The middle frame joins hull, arms, main board and top shell of a folding quadcopter. Millimetres: x left, y tailward, z up.
- Hull beneath: seam z 35 ahead of y −10, 28.8 from −4, 18.8 at the rear sides; screws (±14.8, −33.9), driven down into the hull, and (±16.9, 42.9, 13.4), driven up from it.
- Front arm hubs: Ø10 cones with a Ø6 bore, both narrowing upward by 9° a side, at (±23.3, −23.2, 36.35), swinging 113°; a 16-long spring leaf stands 6.25 inboard. 20 N acts 74.5 out.
- Rear arm trunnions: Ø6 × 2.2, narrowing upward by 9° a side, from (±23.5, 31.5, 18.65) up.
- Battery below: 28.8 wide, top z 28.5, or 28.7 on its two skids; slides out at the tail.
- Main board: underside z 37.6, screws (±9.8, −34), (±12.3, 8); it needs air, and cables from below.
- Top shell: rim z 46.6 ahead, 30 at the tail; its rings hold the front arms' upper ends; screws (±22, −37, 43.5), (±7, 41, 32), driven from below.
- Grille: Ø2.1 holes at (±11.5, −51, 47).

Yearly need: 100,000.

The seam has two levels, so the frame does too: a front floor with its top at z 36.2 and a rear deck at z 30, joined by a ramp. It is an ABS injection moulding, 1.2 mm thick in general, with one slide for the air intake.

Both pairs of arms bear on it. In front, 2 mm high stubs enter the hub bores. A push of 20 N gives 1.5 N m there, so a cross wall backs each open stop and a beam 4 mm deep under the floor ties the two sides together. The block between each open stop and its cross wall would be up to 4.2 mm thick if solid, against 1.2 mm elsewhere, and would leave sink marks and slow the cooling. So it is cored from below up to z 38, which leaves walls of 1.2 mm. Only at its two ends is there more, which may still sink slightly: 2.2 mm at the outer one, where two of them run together, and 2.1 mm at the inner one, where one joins the spring leaf's post. At the rear, rings hang from the deck around the trunnions, with ribs to the side walls and the screw bosses.

The intake in the nose is 19.6 × 3.5 mm and leads air over the main board, which stands on four posts. A window 23 mm wide in the front floor passes the cables. Two ribs stiffen the thin deck above the battery. Pegs of 2 mm locate the grille.

The model, in CadQuery:

```python
"""Middle frame."""

import math
import cadquery as cq

WALL = 1.2
DRAFT = 1.0
RIB_DRAFT = 0.6
SHUT_OFF = 3  # lean of the edges along which the mould's halves meet
GAP = 0.1  # between mouldings that sit side by side
END_PLAY = 0.15
BOSS_D, PILOT_D, CLEAR_D, WELL_D = 3.8, 1.35, 2.0, 4.0  # for 1.7 thread-forming screws
PILOT_DEPTH = 4.8
RAKE = 8
BELLY_Z, SEAM_Z, DECK_Z, FLOOR_Z, SHOULDER_Z = 10.5, 18.8, 28.8, 35, 46.6
SIDE_X = 18.3
TAIL_Y = 48
RAMP_Y = (-10, -4)  # from the frame's front floor down to its deck
SPONSON_Y, SPONSON_TOP_Y = 20, 24.2  # where the sponson leaves the side, on the hull and on the frame
NICK_W, NICK_DEPTH, NICKS_Y = 1.1, 0.8, (28.3, 30.2, 32.1)
SPONSON = [(29, 26, 1), (28.2, 37.4, 1.5), (16, TAIL_Y, 1.5)]
NOSE = [(0, -61.8, 55), (17.7, -56.6, 4), (27.1, -46.4, 6)]
SHOULDER = [(28.5, -36, 30), (29.8, -12.6, 1), (SIDE_X, -2)]
LAMP_REAR_Y = -45.5  # the grille wraps round the nose as far as this
SHELL_RIM = [(-64, 51), (-44, SHOULDER_Z), (-2.5, SHOULDER_Z), (6, DECK_Z + WALL), (60, DECK_Z + WALL)]
CHIN = [(12, -46, FLOOR_Z), (0, -57, 44.3), (0, -46, FLOOR_Z)]
CHIN_CORNER = [(12, -46, FLOOR_Z), (27, -30, FLOOR_Z), (26.5, -46, 41)]
SCOOP_X, SCOOP_Y, SCOOP_Z, INTAKE_H, INTAKE_BEVEL = 11.2, -54, 35.8, 3.6, 0.5
GRILLE_T = 1.6
GRILLE_PEG = (11.5, -51)
PEG_D = 2
EAR_Z = 47
NOSE_SCREW, NOSE_BOSS_Z = (22, -37), 43.5  # frame to top shell
TAIL_SCREW, TAIL_BOSS_Z = (7, 41), 32  # frame to top shell
HULL_SCREW = (14.8, -33.9)  # frame to hull
SPONSON_SCREW, SPONSON_BOSS_Z = (16.9, 42.9), 13.4  # hull to frame
HUB_R, HUB_H, HUB_BORE_R, TRUNNION_R, TRUNNION_H, STUB_H = 5, 6.8, 3, 3, 2.2, 2
HUB_TAPER = RAKE + 1  # a side; the arm's mould opens RAKE degrees off the hub's axis
FOLDED = 84  # from abeam
RING_R = 4.2
WIRE_SLOT = 2.8
RIB_T, HUB_PAD_T, STOP_H, CROSS_BEAM_Y, CROSS_BEAM_H = 0.9, 1.1, 3, -30.4, 4  # what carries the hubs
DECK_RIBS_Y, DECK_RIB_H = (25.6, 35.8), 3.6
LEAF_X = -6.25
LEAF_T = 0.8
LEAF_L = 16
LEAF_H = 6.6
LEAF_SPAN = 14.2
ARMS = {
    "front": dict(pivot=(23.3, -23.2, FLOOR_Z + WALL + END_PLAY), sweep=-29, flank=HUB_R),
    "rear": dict(pivot=(23.5, 31.5, BELLY_Z + WALL + END_PLAY), sweep=29.5, flank=4.7),
}
PACK_X = 14.4
BOARD_Z = 37.6
BOARD_SCREWS = [(9.8, -34), (12.3, 8)]
SIDES = (1, -1)
FAR = 150

TOP_VIEW = cq.Plane.named("XY")
SIDE_VIEW = cq.Plane.named("YZ")
FRONT_VIEW = cq.Plane.named("XZ")  # sketches in x and z; its normal points to the nose


def tan(angle):
    return math.tan(math.radians(angle))


def polar(r, angle):
    return r * math.cos(math.radians(angle)), r * math.sin(math.radians(angle))


def both(half):
    """A whole outline from its left half, given from nose to tail."""
    return [*half, *((-p[0], *p[1:]) for p in reversed(half) if p[0])]


def twin(x, *rest):
    return [(s * x, *rest) for s in SIDES]


def rect(x0, x1, y0, y1, r=0):
    return [(x0, y0, r), (x1, y0, r), (x1, y1, r), (x0, y1, r)]


def centred(x, y, w, h, r=0):
    return rect(x - w / 2, x + w / 2, y - h / 2, y + h / 2, r)


def corners(points, level, plane, inset, least_r, lean=0.0):
    """The corners (x, y[, radius]) drawn in by inset, then by lean with the arcs' centres kept.

    Each is given as its spots (one, or an arc's three), the arc's centre and the turn.
    """
    if sum(a[0] * b[1] - b[0] * a[1] for a, b in zip(points, [*points[1:], points[0]])) < 0:
        points = points[::-1]
    place = lambda p: plane.toWorldCoords((p.x, p.y, level))
    spots, found = [cq.Vector(p[0], p[1], 0) for p in points], []
    for k, p in enumerate(spots):
        u, v = (p - spots[k - 1]).normalized(), (spots[(k + 1) % len(spots)] - p).normalized()
        turn = math.atan2(u.cross(v).z, u.dot(v))
        inward = cq.Vector(-(u + v).y, (u + v).x, 0).normalized()
        p = p + inward * ((inset + lean) / math.cos(turn / 2))
        if len(points[k]) > 2 and points[k][2]:
            side = math.copysign(1, turn)
            r = max(points[k][2] - inset * side, least_r) - lean * side
            leg, reach = r * abs(math.tan(turn / 2)), r / math.cos(turn / 2)
            arc = (p - u * leg, p + inward * (side * (reach - r)), p + v * leg)
            found.append(([place(q) for q in arc], place(p + inward * (side * reach)), turn))
        else:
            found.append(([place(p)], None, turn))
    return found


def outline(found):
    """The face inside corners."""
    edges = []
    for (spots, _, _), (following, _, _) in zip(found, [*found[1:], found[0]]):
        if len(spots) > 1:
            edges.append(cq.Edge.makeThreePointArc(*spots))
        edges.append(cq.Edge.makeLine(spots[-1], following[0]))
    return cq.Face.makeFromWires(cq.Wire.assembleEdges(edges))


def panel(*points):
    """The flat face with these corners."""
    return cq.Face.makeFromWires(cq.Wire.makePolygon(points, close=True))


def drafted(points, start, end, draft=DRAFT, inset=0.0, plane=TOP_VIEW):
    """The outline at start, extruded to end; it narrows on the way by draft, or widens if that is negative."""
    lean = abs(end - start) * tan(draft)
    least_r = 0.25 + max(lean, 0)
    foot = corners(points, start, plane, inset, least_r)
    if not draft:
        return cq.Solid.extrudeLinear(outline(foot), plane.zDir * (end - start))
    head = corners(points, end, plane, inset, least_r, lean)
    faces = [outline(foot), outline(head)]
    for (a, low, turn), (b, high, _), (next_a, _, _), (next_b, _, _) in zip(foot, head, foot[1:] + foot[:1], head[1:] + head[:1]):
        if len(a) > 1:  # a round corner is a piece of a cone
            wedge = cq.Solid.revolve(panel(low, a[0], b[0], high), math.degrees(abs(turn)), low, low + plane.zDir * math.copysign(1, turn))
            faces.append(cq.Workplane(obj=wedge).faces("%CONE").val())
        faces.append(panel(a[-1], next_a[0], next_b[0], b[-1]))
    return cq.Solid.makeSolid(cq.Shell.makeShell(faces)).fix()


def post(at, d, start, end, draft=RIB_DRAFT):
    """A round boss, or the pin for a hole: d across at start, narrowing toward end."""
    height = abs(end - start)
    foot, way = cq.Vector(at[0], at[1], start), cq.Vector(0, 0, math.copysign(1, end - start))
    if draft:
        return cq.Solid.makeCone(d / 2, d / 2 - height * tan(draft), height, foot, way)
    return cq.Solid.makeCylinder(d / 2, height, foot, way)


def side_profile(line, to_z):
    """All that lies between a line seen from the side and the level to_z."""
    return drafted([*line, (line[-1][0], to_z), (line[0][0], to_z)], -FAR, FAR, 0, plane=SIDE_VIEW)


def facet(points, lift=0.0):
    """The plane through three points, facing up."""
    a, b, c = (cq.Vector(*p) for p in points)
    normal = (b - a).cross(c - a).normalized()
    normal = normal * math.copysign(1, normal.z)
    return cq.Plane(origin=a + normal * lift, normal=normal)


def pair(shape):
    return cq.Compound.makeCompound([*shape.Solids(), *shape.mirror("YZ").Solids()])


def open_angle(end):
    """The arm's bearing about its fold axis, from abeam."""
    return math.degrees(math.atan(tan(ARMS[end]["sweep"]) * math.cos(math.radians(RAKE))))


def folded_angle(end):
    return -math.copysign(FOLDED, ARMS[end]["sweep"])


def arm_sweep(end, start):
    """The way of the arm's neck through the frame's wall; one of its flanks stops the open arm."""
    x, y, _ = ARMS[end]["pivot"]
    first, last = sorted((open_angle(end), folded_angle(end)))
    flank = lambda angle, side, reach: tuple(a + b + c for a, b, c in zip((x, y), polar(HUB_R, angle + side * 90), polar(reach, angle)))
    way = [flank(first, -1, 0), flank(first, -1, 24), flank((first + last) / 2, 0, 24), flank(last, 1, 24), flank(last, 1, 0)]
    return drafted(way, start, start + 14, -SHUT_OFF)


def hub_seat(end):
    """The stub that a hub turns on, and the two slotted posts for its detent leaf; one of them stops the folded arm."""
    seat = cq.Workplane(obj=post((0, 0), 2 * (HUB_BORE_R - GAP), -END_PLAY, STUB_H, HUB_TAPER))
    near, far = LEAF_SPAN / 2, LEAF_L / 2 + WALL
    stop = lambda y: y / tan(FOLDED) - ARMS[end]["flank"] / math.sin(math.radians(FOLDED))
    for s in SIDES:
        seat = seat.union(drafted([(LEAF_X - 1.6, s * near), (stop(near), s * near), (stop(far), s * far), (LEAF_X - 1.6, s * far)], -END_PLAY, LEAF_H - 0.6, RIB_DRAFT))
    return seat.translate(ARMS[end]["pivot"]).val()


def hub_seat_cores(end):
    x, y, z = ARMS[end]["pivot"]
    return [post((x, y), HUB_BORE_R, z - END_PLAY - WALL - HUB_PAD_T, z, HUB_TAPER),
            drafted(centred(x + LEAF_X + GAP, y, LEAF_T + 2 * GAP, LEAF_L + 2 * GAP), z - END_PLAY, z + LEAF_H + 3, -RIB_DRAFT)]


def hub_ring(end, roof):
    """The upper bearing, open inboard for the leads between two ribs that keep the detent down."""
    x, y, z = ARMS[end]["pivot"]
    z += HUB_H + END_PLAY
    mouth = 2 * (TRUNNION_R + GAP - END_PLAY * tan(HUB_TAPER))
    return (
        cq.Workplane(obj=post((x, y), 2 * RING_R, z, roof, -RIB_DRAFT))
        .union(drafted(rect(x + LEAF_X - 0.6, x, y - WIRE_SLOT / 2 - 1.1, y + WIRE_SLOT / 2 + 1.1), z, roof, -RIB_DRAFT))
        .cut(post((x, y), mouth, z, z + TRUNNION_H, HUB_TAPER))
        .cut(post((x, y), mouth - 2 * TRUNNION_H * tan(HUB_TAPER), z + TRUNNION_H, roof))
        .cut(drafted(rect(x + LEAF_X - 2, x, y - WIRE_SLOT / 2, y + WIRE_SLOT / 2), z, roof, RIB_DRAFT))
        .val()
    )


def rib(a, b, start, end, t=RIB_T):
    """A straight rib from a to b, t thick at its free edge, which lies at start."""
    dx, dy = polar(t / 2, math.degrees(math.atan2(b[1] - a[1], b[0] - a[0])) + 90)
    return drafted([(a[0] + dx, a[1] + dy), (a[0] - dx, a[1] - dy), (b[0] - dx, b[1] - dy), (b[0] + dx, b[1] + dy)], start, end, -RIB_DRAFT)


def beside_hub(end, r, angle):
    x, y, _ = ARMS[end]["pivot"]
    dx, dy = polar(r, angle)
    return x + dx, y + dy


def nose_plan():
    return both([*NOSE, SHOULDER[0], (29, -22, 6), (27.4, -14.6, 3), (SIDE_X, -11)])


def above_chin(shape, lift=0.0):
    for points in (CHIN, CHIN_CORNER, [(-x, y, z) for x, y, z in CHIN_CORNER]):
        below = cq.Workplane(facet(points, lift)).rect(2 * FAR, 2 * FAR).extrude(-FAR)
        shape = shape.cut(below.val())
    return shape


def nose_prism(inset=0.0):
    return drafted(nose_plan(), FLOOR_Z - 5, 58, 0, inset + 0.3)


def frame_underside(lift=0.0):
    """The line on which the frame lies on the hull, seen from the side."""
    shift = lift * 0.42
    return [(-FAR, FLOOR_Z + lift), (RAMP_Y[0] + shift, FLOOR_Z + lift), (RAMP_Y[1] + shift, DECK_Z + lift), (FAR, DECK_Z + lift)]


def hull_rim():
    return [*frame_underside()[:-1], (SPONSON_Y - 1, DECK_Z), (SPONSON_Y, SEAM_Z), (FAR, SEAM_Z)]


def deck_plan(front):
    return both([(SIDE_X + 0.2, front), (SIDE_X + 0.2, SPONSON_TOP_Y), *SPONSON])


def battery_mouth(top):
    return drafted(rect(-PACK_X - 0.25, PACK_X + 0.25, TAIL_Y - 8, TAIL_Y + 8), top, top - 20, -SHUT_OFF)


def nose_bowl(wall=0.0):
    """The frame's nose, or with wall the room in it."""
    return (
        cq.Workplane(obj=above_chin(drafted(nose_plan(), SHOULDER_Z + 8, FLOOR_Z + wall, DRAFT, wall + 0.2), wall))
        .union(drafted(rect(-SCOOP_X, SCOOP_X, SCOOP_Y, -44, 0.8 + wall), SCOOP_Z + wall, SHOULDER_Z + 8, -DRAFT, wall))
        .val()
    )


def grille_seat():
    seat = drafted(rect(-40, 40, -70, LAMP_REAR_Y), FLOOR_Z + 5, SHOULDER_Z + 9, -SHUT_OFF, -GAP)
    return seat.cut(nose_prism(GRILLE_T + GAP)).intersect(above_chin(nose_prism(-6)))


def intake():
    """The scoop's mouth, with its bevelled frame."""
    mouth, face = rect(1.4 - SCOOP_X, SCOOP_X - 1.4, SCOOP_Z + WALL + 0.1, SCOOP_Z + WALL + INTAKE_H, 0.6), GAP - SCOOP_Y
    return (
        cq.Workplane(obj=drafted(mouth, face - 2.1, face, 0, plane=FRONT_VIEW))
        .union(drafted(mouth, face - INTAKE_BEVEL, face, -45, plane=FRONT_VIEW))
        .union(drafted(mouth, face, face + 40, 0, -INTAKE_BEVEL, plane=FRONT_VIEW))
    )


floor_top, deck_top = FLOOR_Z + WALL, DECK_Z + WALL
x, y, _ = ARMS["front"]["pivot"]
inner = x + LEAF_X - 2.4
mid_bowl = nose_bowl(WALL / 2)  # ends in the middle of the nose's wall

nose = (
    cq.Workplane(obj=nose_bowl())
    .cut(nose_bowl(WALL))
    .cut(pair(arm_sweep("front", floor_top)))
    .cut(drafted(rect(-40, 40, y, 0), floor_top, 60, 0))
    .cut(grille_seat())
    .cut(side_profile([(py, pz - GAP) for py, pz in SHELL_RIM[:3]], 70))
)

# the wall behind each front hub runs on as the body's side
outer = [(inner, y - 8.4), (inner, y + 8.4), (SIDE_X - 0.1, y + 13.4), (SIDE_X - 0.1, 6)]
pocket = (
    cq.Workplane(obj=drafted([*outer, (SIDE_X - 1.5, 6), (SIDE_X - 1.5, y + 13.9), (inner - 1.3, y + 8.9), (inner - 1.3, y - 8.4)], DECK_Z, SHOULDER_Z, RIB_DRAFT, -0.08))
    .cut(side_profile([(py - GAP, pz - GAP) for py, pz in SHELL_RIM], 70))
    .cut(side_profile(frame_underside(WALL / 2), 0))
)

# deck, with the rear sponsons hanging from it
frame = (
    cq.Workplane(obj=drafted(deck_plan(RAMP_Y[1] + 2), SEAM_Z, deck_top))
    .cut(drafted(deck_plan(RAMP_Y[1] - 2), SEAM_Z, DECK_Z, inset=WALL))
    .cut(side_profile(hull_rim(), 0))
    .cut(battery_mouth(DECK_Z))
)
for nick_y in NICKS_Y:
    edge = SPONSON[0][0] - 0.2 - (nick_y - SPONSON[0][1]) * tan(4)
    nick = [(edge - NICK_DEPTH - 1, deck_top + 1), (edge + 1, deck_top - NICK_DEPTH - 1), (edge + 1, deck_top + 1)]
    frame = frame.cut(pair(drafted(nick, -nick_y - NICK_W / 2, -nick_y + NICK_W / 2, 0, plane=FRONT_VIEW)))
floor = [(-14, FLOOR_Z), *frame_underside()[1:3], (0, DECK_Z), (0, deck_top), *frame_underside(WALL)[2:0:-1], (-14, floor_top)]
frame = (
    frame.union(drafted(floor, -SIDE_X, SIDE_X, 0, plane=SIDE_VIEW))
    .union(nose)
    .union(pair(pocket.val()))
    .union(pair(hub_seat("front")))
    .union(pair(hub_ring("rear", DECK_Z)))
)

# a cross wall backs the open arm's stop; a beam under the floor joins the two sides
wall_y = y - LEAF_L / 2 - 0.4
cross = [rib((inner - 1.2, wall_y), (SHOULDER[0][0] + 2, wall_y), SHOULDER_Z - 2, floor_top - 0.3, WALL),
         rib((NOSE_SCREW[0], wall_y), NOSE_SCREW, NOSE_BOSS_Z - 0.3, floor_top - 0.3),
         drafted(rect(x - 4.4, SHOULDER[0][0] + 2, wall_y, y - HUB_R + 0.4), floor_top - 0.3, floor_top + STOP_H)]
for wall in cross:
    frame = frame.union(pair(wall.intersect(mid_bowl).cut(arm_sweep("front", floor_top))))
frame = frame.union(rib((1.7 - SIDE_X, CROSS_BEAM_Y), (SIDE_X - 1.7, CROSS_BEAM_Y), FLOOR_Z - CROSS_BEAM_H, FLOOR_Z, 1.1))
for core in hub_seat_cores("front"):
    frame = frame.cut(pair(core))

# the open stop's block is cored from below, a wall's thickness inside the arm's flank and the cross wall; the core's thin end is blunt
flank_x, flank_y = beside_hub("front", HUB_R, open_angle("front") - 90)
on_flank = lambda at_x: (at_x, flank_y + (at_x - flank_x) * tan(open_angle("front")))
block = [(x - 4.4, wall_y - WALL / 2), (x - 4.4, y - HUB_R + 0.4), on_flank(x - 2), on_flank(x + 1.9), (x + 1.9, wall_y - WALL / 2)]
frame = frame.cut(pair(drafted(block, FLOOR_Z, floor_top + STOP_H - WALL, inset=WALL)))

# ribs tie each rear ring to its sponson and to the screw boss; two more cross the deck
for angle, to in ((115, SPONSON_SCREW), (0, beside_hub("rear", 4.6, 0)), (-90, beside_hub("rear", 5.9, -90)), (60, beside_hub("rear", 7, 60))):
    frame = frame.union(pair(rib(beside_hub("rear", RING_R - 0.6, angle), to, SEAM_Z + 0.3, DECK_Z)))
for rib_y in DECK_RIBS_Y:
    frame = frame.union(rib((1.6 - SIDE_X, rib_y), (SIDE_X - 1.6, rib_y), deck_top + DECK_RIB_H, deck_top))

# ribs that locate the hull and the top shell
frame = frame.union(pair(drafted(rect(SIDE_X - 2.4, SIDE_X - 1.4, 0, 16), DECK_Z, DECK_Z - 1.5)))
frame = frame.union(pair(drafted(rect(SIDE_X - 2.4, SIDE_X - 1.4, 12, 26), deck_top, deck_top + 1.5)))

# screw bosses and the grille's pegs
for at in twin(*NOSE_SCREW):
    frame = (
        frame.union(above_chin(post(at, WELL_D + 2, NOSE_BOSS_Z, floor_top - 0.5, -RIB_DRAFT), WALL / 2))
        .cut(post(at, WELL_D, NOSE_BOSS_Z - WALL, FLOOR_Z - 1, -RIB_DRAFT))
        .cut(post(at, CLEAR_D, FLOOR_Z, NOSE_BOSS_Z, 0))
    )
for at in twin(*TAIL_SCREW):
    frame = (
        frame.union(post(at, WELL_D + 2.2, deck_top, TAIL_BOSS_Z))
        .cut(post(at, WELL_D, DECK_Z, TAIL_BOSS_Z - WALL))
        .cut(post(at, CLEAR_D, DECK_Z, TAIL_BOSS_Z, 0))
    )
for at in twin(*SPONSON_SCREW):
    frame = (
        frame.union(post(at, BOSS_D - 0.2, SPONSON_BOSS_Z, DECK_Z, -RIB_DRAFT))
        .union(post((at[0] * 1.05, at[1] + 1), BOSS_D - 0.6, SEAM_Z, DECK_Z, -RIB_DRAFT))  # ties the boss to the wall
        .cut(post(at, PILOT_D, SPONSON_BOSS_Z, SPONSON_BOSS_Z + PILOT_DEPTH))
    )
for at in twin(*GRILLE_PEG):
    frame = (
        frame.union(post(at, PEG_D + 1.2, EAR_Z, floor_top, -RIB_DRAFT).intersect(mid_bowl))
        .union(post(at, PEG_D, EAR_Z, EAR_Z + 2.6, DRAFT))
    )
for at in twin(*HULL_SCREW):
    frame = frame.cut(post(at, CLEAR_D, FLOOR_Z, floor_top, 0))

# windows for cables and air
frame = (
    frame.cut(drafted(rect(-11.5, 11.5, CROSS_BEAM_Y + 0.8, -13, 2), FLOOR_Z, floor_top, 0))
    .cut(drafted(rect(-8, 8, 2, DECK_RIBS_Y[0] - 1.6, 2), DECK_Z, deck_top, 0))
    .cut(pair(drafted(centred(13.8, ARMS["rear"]["pivot"][1] - 0.5, 5.4, 7.5, 1), DECK_Z, deck_top, 0)))
    .cut(intake())
)

# posts for the main board
for (bx, by), plate in zip(BOARD_SCREWS, (FLOOR_Z, DECK_Z)):
    for at in twin(bx, by):
        frame = frame.union(post(at, BOSS_D, BOARD_Z, plate + WALL, -RIB_DRAFT))
        if plate == FLOOR_Z:
            frame = frame.union(post(at, BOSS_D, FLOOR_Z, BOARD_Z - PILOT_DEPTH - 0.9))
        frame = frame.cut(post(at, PILOT_D, BOARD_Z, BOARD_Z - PILOT_DEPTH))

result = frame
```
